- One of two hooks that take the weight of a kiosk's 11 kg front panel while a fitter screws it on: 54 N each.
- Two a kiosk, 2,000 a year, used on left and right.
- Datum: M4 stud on the panel's crossbar, which gives a flat 30 high; depth runs backward from that flat; mm.
- Catch: a 3 mm steel frame at depth 56 to 59. Its notch is open at the top, 2.8 wide and 8 deep, its upper 4 flaring to 7.8 at the mouth, with its floor 14.2 below the stud and its middle 11 to the side.
- The panel arrives moving backward and down, at 15° to the stud's axis.
- Once screwed, the panel is placed by its screws, not by the hook.
- It should find its seat without being watched.

The load hangs far behind the crossbar, so I stand the leg on edge: 2 mm thick and 28 high. At its root it sees 54 × 55.5 = 3,000 N mm over 261 mm³, or 11.5 MPa. Laid flat, the same strip would see about 160 MPa and sag by 0.8 mm. The 2 mm leaves 0.4 on each side in the notch. That is too little to find blind, so the fitter brings the panel in 6 high, where the notch's flare leaves 1.6 on each side, and then lowers it.

Up to depth 59, the frame's back, the leg's edges are parallel. Beyond it the tip widens at 15° over 18 mm. That is the angle at which the panel arrives, so the lower edge slides on the notch's floor and the panel's own weight draws it home. The widened tip then lies behind the frame, and the panel can't fall forward.

With the panel in its true place, the edge is 0.2 above the notch's floor. The hanging panel rests on that floor, 0.2 low, but its screws lift it. The panel is bent by 30°, and they draw both its slopes against the cover behind it, where it can have only one height. At 0.2 low, its lower slope stands 0.2 × tan 30° = 0.12 off the cover. Closing that slides the panel up the cover's upper slope, and the screws' 0.4 of play all round lets it rise. So the fitter tightens the lower slope's screws first. The hook, though, can sit 0.25 off on its stud, and turn, which would use up the gap. So a jig must hold the leg upright, with its lower edge 14 below the stud, while the hook's nut is tightened. The tip's corners are rounded to 3. One fold makes the foot, with a 4.5 hole. Turned half round, the same laser-cut piece serves the other side.

The model, in CadQuery:

```python
"""Fascia hook."""

import math
import cadquery as cq

LOW_LEAN, UP_LEAN = 12, 42
FASCIA_WALL = 6
DUST_GAP = 2
SCREEN_T = 11
SHEET = 1.5  # the thin steel
PLATE = 3
MOUNT = FASCIA_WALL + DUST_GAP + SCREEN_T  # from the panel's front face to the backs of its screens, where the crossbar's mounting begins
HOOK_FIX = 138
HOOK_X = 127
HOOK_W = 28
HOOK_T = 2
HOOK_TIP = 18
COLLAR_DEPTH = 78
CLEAR = {2: 2.4, 3: 3.4, 4: 4.5, 5: 5.5, 6: 6.6, 8: 9, 10: 11}  # ISO 273 medium


def tan(degrees):
    return math.tan(math.radians(degrees))


HALF_BEND = (UP_LEAN - LOW_LEAN) / 2

leg, neck = HOOK_FIX - HOOK_X + HOOK_T / 2, COLLAR_DEPTH + PLATE - MOUNT - 2 * SHEET
right = [(HOOK_W / 2, 0), (HOOK_W / 2, neck), (HOOK_W / 2 + HOOK_TIP * tan(HALF_BEND), neck + HOOK_TIP)]

outline = (
    cq.Workplane("YZ")
    .polyline(right + [(-y, z) for y, z in right[::-1]])
    .close()
    .extrude(leg, both=True)
    .edges("|X and >Z")
    .fillet(3)
)

hook = (
    cq.Workplane("XZ")
    .moveTo(-leg, 0)
    .lineTo(leg - 2 * HOOK_T, 0)
    .tangentArcPoint((leg, 2 * HOOK_T), relative=False)
    .lineTo(leg, neck + HOOK_TIP)
    .lineTo(leg - HOOK_T, neck + HOOK_TIP)
    .lineTo(leg - HOOK_T, 2 * HOOK_T)
    .tangentArcPoint((leg - 2 * HOOK_T, HOOK_T), relative=False)
    .lineTo(-leg, HOOK_T)
    .close()
    .extrude(HOOK_W, both=True)
    .intersect(outline)
    .cut(cq.Workplane("XY").circle(CLEAR[4] / 2).extrude(HOOK_T))
)

result = hook
```
